A battery container of 630 kg stands loose on the steel floor of a dolly's battery bay and is lifted in from above. Behind it is an upright steel wall, and the container's flat back should stand 6 mm from that wall. Its lower edge is rounded with a 10 mm radius. Design the stop that keeps it from sliding back by more than about 1 mm; one sits 400 mm to each side of the middle, at floor level. Count on a hard knock that pushes the container back with its own weight, 6.2 kN. The annual need is 20 pieces.

With a solid wall behind, the stop needn't resist bending; it only has to fill the gap. A flat plate laid against the wall and welded to the floor does that. At 5 mm thick it leaves 1 mm for lowering the container in.

It stands 60 mm high, because the container's back is flat only from 10 mm above the floor. The remaining 50 mm over a length of 100 mm, on two stops, spreads 6.2 kN to about 0.6 MPa, so the sheet of the container isn't dented. Mild steel S235 is ample. The outline is laser-cut, with the two upper corners rounded 5 mm.

The part in CadQuery (millimetres):

```python
"""Rear stop, drawn lying flat: x runs along the wall, y up from the floor, and z from the wall toward the container."""

import cadquery as cq

REAR_STOP = (100, 60, 5)

length, high, t = REAR_STOP

result = (
    cq.Workplane("XY")
    .box(length, high, t, centered=(True, False, False))
    .edges("|Z and >Y")
    .fillet(5)
)
```
